- A grinder's table slides on a 90° V way of cast iron. Each flank needs a sliding layer on the table's side that starts without a jerk, even at a crawl.
- Datum: the V's root, measured up the slope, and the middle of the stroke (mm).
- The way's flank is sound from 5.7 to 56.6 up the slope, and 1055 to each side.
- The table's flank is parallel to it, 1.5 away and 2000 long. The table moves ±600, at up to 25 m/min.
- Oil comes out of a 5 mm hole in the way's flank, 32.5 up the slope and 200 right of the middle.
- Load: work of 900 kg, and about as much again for table and chuck. The V takes half. At full stroke 1455 of the table's length still bear.
- Some fine grit passes the wipers.
- 120 a year.

Filled PTFE has nearly the same friction at rest as in motion, so the table starts without a jerk. The strip is 2000 × 45 × 1.5, bonded to the table and scraped to its way. A router cuts groove and outline from sheet.

The width of 45 runs from 10 to 55 up the slope. It stays inside the sound flank, so the whole strip wears and no ridge is left on it.

The V carries about 8.8 kN, which is 8.8 / √2 = 6.2 kN on each flank. On 45 × 1455 mm that makes 0.09 MPa on average. At full stroke the load stands off the middle of that length, and the strip bears about twice as much at the bed's end.

A zigzag groove, 4 wide and 0.7 deep, spreads the oil. Its legs advance 75 each and cross the strip's middle, so it passes over the oil hole once in every 75 of travel, until the table stands about 230 left of the middle. Beyond that plain liner covers the hole, so short strokes there need a full one now and then to fill the groove. It leaves 8 of plain liner at each edge, which holds the oil in. It ends 452 from the table's middle: at full stroke that is 1052, still on the way, so the oil never runs out into the open.

The part in build123d (millimetres):

```python
"""Table vee liner. It slides on z = 0 and is bonded on top; x runs along the table from its middle, and y = 0 lies 32.5 up the slope from the V's root."""

from build123d import *

UP = (0, 0, 1)
CUT = Mode.SUBTRACT
LOW = (Align.CENTER, Align.CENTER, Align.MIN)
LINER = 1.5
VEE_LINER_WIDTH = 45
OIL_GROOVE = 4
OIL_GROOVE_DEPTH = 0.7
OIL_GROOVE_STEP = 75
TABLE_HALF = 1000


def slot_sketch(length, width):
    with BuildSketch() as sketch:
        SlotCenterToCenter(length, width)
    return sketch.sketch


def slot(a, b, way, width, depth, mode=CUT):
    """A round-ended slot between the centres a and b."""
    a, b = Vector(a), Vector(b)
    add(extrude(Plane((a + b) / 2, x_dir=b - a, z_dir=way) * slot_sketch((b - a).length, width), depth, mode=Mode.PRIVATE), mode=mode)


def zigzag(width, steps):
    """The corners of an oil groove that wanders across a liner."""
    return [(OIL_GROOVE_STEP * (k - steps / 2), (-1) ** k * (width / 2 - 10), 0) for k in range(steps + 1)]


def oil_groove(corners, way):
    for a, b in zip(corners, corners[1:]):
        slot(a, b, way, OIL_GROOVE, OIL_GROOVE_DEPTH)


TABLE_VEE_GROOVE = zigzag(VEE_LINER_WIDTH, 12)
length = 2 * TABLE_HALF
width = VEE_LINER_WIDTH
groove = TABLE_VEE_GROOVE

with BuildPart() as strip:
    Box(length, width, LINER, align=LOW)
    oil_groove(groove, UP)

result = strip.part
```
